- Guides a hand-knob shaft through the wall of a flameproof drive housing.
- Datum: the drive's output axis, which the knob shaft crosses at right angles; distances outward.
- Housing: cast aluminium, with an 18 mm through bore that ends in a flat boss face at 65 mm.
- Shaft: stainless, 9.95 mm diameter. Its outer collar, 18 mm across, starts at 68.2. Inside, a gear's back face runs at 25.
- The gap round the shaft is a flame path for gas group IIB: at least 12.5 mm long, with at most 0.2 mm of play on diameter.
- An O-ring, 9.5 × 2, on the shaft keeps water out.
- Turned by hand, rarely, but must never seize.
- Two per robot, 240 a year.

The shaft must turn freely after years of standing, while the gap round it stops a flame. Phosphor bronze runs on stainless without galling, and the piece is simply turned from bar.

The bore is 10.05 mm, which gives at most 0.1 mm of play, half of what is allowed. I use the boss's whole depth, so the close bore is 40 mm long. That is three times the required path, and it steadies the knob as well.

The outside is 18.04 mm for a press fit in the housing, so no second flame gap opens there. A head 28 mm across and 3 thick stops it at the boss. The inner end lies at 25 mm and is the gear's thrust face; at the collar 0.2 mm of end play remains. In the head, a pocket of 13.3 mm diameter and 2.2 depth squeezes the O-ring by about 16%.

The part in FreeCAD (millimetres):

```python
"""Knob bush."""

import FreeCAD as App
import Part
from FreeCAD import Vector

BUSH_SEAL = 2.2
KNOB_BOSS = 65
KNOB_BUSH_END = 68
MITRE_BACK = 25


def make_knob_bush():
    stem, head = 18.04 / 2, 28 / 2
    bore, seal = 10.05 / 2, 13.3 / 2
    seat = KNOB_BUSH_END - BUSH_SEAL
    edge = 0.3

    # The half section of a turned piece along z; square outer corners get a chamfer.
    corners = [
        (stem - edge, MITRE_BACK),
        (stem, MITRE_BACK + edge),
        (stem, KNOB_BOSS),
        (head - edge, KNOB_BOSS),
        (head, KNOB_BOSS + edge),
        (head, KNOB_BUSH_END - edge),
        (head - edge, KNOB_BUSH_END),
        (seal + edge, KNOB_BUSH_END),
        (seal, KNOB_BUSH_END - edge),
        (seal, seat),
        (bore + edge, seat),
        (bore, seat - edge),
        (bore, MITRE_BACK + edge),
        (bore + edge, MITRE_BACK),
    ]
    points = [Vector(x, 0, z) for x, z in corners]
    section = Part.Face(Part.makePolygon(points + points[:1]))
    return section.revolve(Vector(0, 0, 0), Vector(0, 0, 1), 360)


result = make_knob_bush()
Part.show(result)
```
